- The right-hand wall of a laser cutter's hood, from the door opening round to the rear wall. It must stop stray laser light.
- Datum: x from the machine's middle, y from its front, z from the deck.
- Deck: edges at x = 400, y = 0 and 750, corners cut off by 35.
- Roof: 1.5 sheet, outside at z = 535, with a 45° bevel down to z = 500 at the front.
- Rear wall: ends at x = 345, y = 750.
- Door: the opening's edge is at x = 270. The door's rubber pads land at y = 32, from x = 247.5 to 265.5, near the bottom.
- From z = 432 up, a gusset on the door slopes back, reaching y = 103 at z = 507.
- Felt 4 thick, glued to the jamb from z = 410 up, fills the gap of 3 beside the door there.
- A hinge channel meets the inner face from y = 280 to 406, just under the roof, and brings up to 13 N·m.
- 300 a year.

Every joint in this wall would have to be made light-tight, so I fold front, side, corners and door jamb from one blank. It is 1.5 mm DC01, laser-cut, welded to its neighbours and then powder-coated.

Four bends of 45° follow the deck's cut corners. A bend of 90° at x = 270 makes the jamb, and another turns a strip 16 wide towards the opening at y = 32. The door's pads land on it, and it blocks the gap beside the door. The strip ends at z = 420, because higher up the door's gusset would strike it. From there up, the felt on the jamb blocks the gap; without it, laser light would get out.

The top edge lies under the roof sheet and slopes down at the front to follow the bevel. A small tab at the top of the jamb closes the corner there. The rear flange is 20 wide and meets the rear wall edge to edge for welding.

The part in FreeCAD (millimetres):

```python
"""Hood side right."""

import math
import FreeCAD as App
import Part
from FreeCAD import Vector

SHEET = 1.5  # skins; every bend has an inside radius of one thickness
HEAVY_SHEET = 2
RELIEF = 1  # the strip's lower end is this much higher than the 2 mm plate that lies on the deck
HALF, DEPTH, CORNER = 400, 750, 35
HOOD_H = 535
OPENING = 270
JAMB = 32
STRIP_W, STRIP_H = 16, 420
REAR_HALF = HALF - CORNER - 20
UP = Vector(0, 0, 1)


def polygon(points):
    return Part.Face(Part.makePolygon(points + points[:1]))


def folded(path, span, t=SHEET):
    """Contour flange: upright sheet on the left of a path in XY, bent at each corner.
    span is its extent in z, or a function of (x, y) that gives it."""
    reach = span if callable(span) else lambda x, y: span
    points = [Vector(x, y, 0) for x, y in path]
    ways = [(b - a).normalize() for a, b in zip(points, points[1:])]
    turns = [0, *(math.atan2(a.cross(b).z, a.dot(b)) for a, b in zip(ways, ways[1:])), 0]
    setbacks = [(2 * t if turn > 0 else t) * math.tan(abs(turn) / 2) for turn in turns]
    solids = []
    for k, way in enumerate(ways):
        start, end, turn = points[k] + way * setbacks[k], points[k + 1] - way * setbacks[k + 1], turns[k + 1]
        left = UP.cross(way)
        first, last = reach(start.x, start.y), reach(end.x, end.y)
        plate = polygon([start + UP * first[0], end + UP * last[0], end + UP * last[1], start + UP * first[1]])
        solids.append(plate.extrude(left * t))
        if turn:
            beyond = points[k + 1] + ways[k + 1] * setbacks[k + 1]
            low, high = reach(beyond.x, beyond.y)
            low, high = max(low, last[0]), min(high, last[1])
            edge = polygon([end + UP * low, end + left * t + UP * low, end + left * t + UP * high, end + UP * high])
            if turn > 0:
                center, axis = end + left * (2 * t), UP
            else:
                center, axis = end - left * t, UP * -1
            solids.append(edge.revolve(center, axis, math.degrees(abs(turn))))
    return solids


def under_roof(x, y):
    """Extent of the hood's wall, which stops under the roof and its bevel."""
    return 0, min(HOOD_H - SHEET, HOOD_H - CORNER + max(y, SHEET / math.sqrt(2)) - SHEET * math.sqrt(2))


panel = folded([(OPENING, JAMB - SHEET), (OPENING, 0), (HALF - CORNER, 0), (HALF, CORNER),
                (HALF, DEPTH - CORNER), (HALF - CORNER, DEPTH), (REAR_HALF, DEPTH)], under_roof)
panel += folded([(OPENING - STRIP_W, JAMB), (OPENING, JAMB), (OPENING, JAMB / 2)], (HEAVY_SHEET + RELIEF, STRIP_H))
edge, reach = JAMB - SHEET, CORNER + 3.5
outline = [(edge, HOOD_H - JAMB - 8), (reach, HOOD_H - JAMB), (reach, HOOD_H - 2), (CORNER + 0.2, HOOD_H - 2),
           (edge, under_roof(OPENING, edge)[1])]
panel.append(polygon([Vector(OPENING, y, z) for y, z in outline]).extrude(Vector(SHEET, 0, 0)))

result = panel[0].multiFuse(panel[1:]).removeSplitter()
Part.show(result)
```
